- Stops the filling hole of a small robot's water tank.
- Hole: 7.0 mm, through a flat ABS cover 1.2 mm thick, with a 0.3 mm lead-in on top.
- Datum: the cover's upper face. The tank's floor lies 4.5 mm below it.
- Once the tank is fitted, the plug stands in a hole of 11.5 mm in the robot's floor; above that there is at least 20 mm of free height.
- It must hold water when the tank is carried tilted or upside down.
- Pulled and pushed in with two wet fingers, at every filling. The tank is off the robot then.
- Tap water, perhaps with a little cleaner.
- 50,000 a year.

Wet fingers and frequent use ask for a soft plug with something to hold. Silicone keeps its spring for years in water, and a simple shut mould presses it in one piece, parted at the shoulder so that no flash lies on the sealing band.

The stem is 7.6 mm in a 7.0 mm hole, so it is squeezed all round over nearly the cover's full thickness. Below the cover it swells to 7.9 mm and then tapers to 6.4 mm: the taper finds the hole, and the swelling keeps the plug in when the tank is upside down. A hollow in its end, 1.6 mm deep, lets that swelling fold inward on the way through. The plug ends 1.7 mm above the tank's floor.

A flange of 10.6 mm stops it on the cover and still passes the 11.5 mm hole in the robot.

On top stands a tab, 8 mm wide, 2 thick and 8 high, enough for two fingertips.

The part in FreeCAD (millimetres):

```python
"""Tank plug, upright about z. The cover's upper face, the brief's datum, lies at z = 7.2 (Z_NEST), and its underside at z = 6 (Z_TANK_TOP)."""

import math
import FreeCAD as App
import Part
from FreeCAD import Vector

DRAFT = 1.0
TANK_WALL = 1.2
Z_NEST = 7.2
FILLER_D = 7
UP = Vector(0, 0, 1)


def oblong(x0, x1, y0, y1, z, r):
    return Part.Wire([
        Part.makeLine(Vector(x0 + r, y0, z), Vector(x1 - r, y0, z)),
        Part.makeCircle(r, Vector(x1 - r, y0 + r, z), UP, 270, 360),
        Part.makeLine(Vector(x1, y0 + r, z), Vector(x1, y1 - r, z)),
        Part.makeCircle(r, Vector(x1 - r, y1 - r, z), UP, 0, 90),
        Part.makeLine(Vector(x1 - r, y1, z), Vector(x0 + r, y1, z)),
        Part.makeCircle(r, Vector(x0 + r, y1 - r, z), UP, 90, 180),
        Part.makeLine(Vector(x0, y1 - r, z), Vector(x0, y0 + r, z)),
        Part.makeCircle(r, Vector(x0 + r, y0 + r, z), UP, 180, 270),
    ])


def block(x0, x1, y0, y1, z0, z1, r, angle=DRAFT):
    """A drafted block with these sides at z0."""
    inset = (z1 - z0) * math.tan(math.radians(angle))
    base = oblong(x0, x1, y0, y1, z0, r)
    end = oblong(x0 + inset, x1 - inset, y0 + inset, y1 - inset, z1, r - inset)
    return Part.makeLoft([base, end], True, True)


def turned(*corners):
    """Revolves (r, z) corners about z."""
    points = [Vector(x, 0, z) for x, z in corners]
    section = Part.Face(Part.makePolygon(points + points[:1]))
    return section.revolve(Vector(0, 0, 0), UP, 360)


Z_TANK_TOP = Z_NEST - TANK_WALL

r = FILLER_D / 2
plug = turned((0, Z_TANK_TOP), (r - 1.5, Z_TANK_TOP), (r - 1.3, Z_TANK_TOP - 1.6), (r - 0.3, Z_TANK_TOP - 1.6), (r + 0.45, Z_TANK_TOP - 0.6), (r + 0.3, Z_TANK_TOP), (r + 0.3, Z_NEST), (r + 1.8, Z_NEST), (r + 1.7, Z_NEST + 1.2), (0, Z_NEST + 1.2))
tab = block(-4, 4, -1, 1, Z_NEST + 1.2, Z_NEST + 9.2, r=0.6)  # tab for two fingers

result = plug.fuse(tab).removeSplitter()
Part.show(result)
```
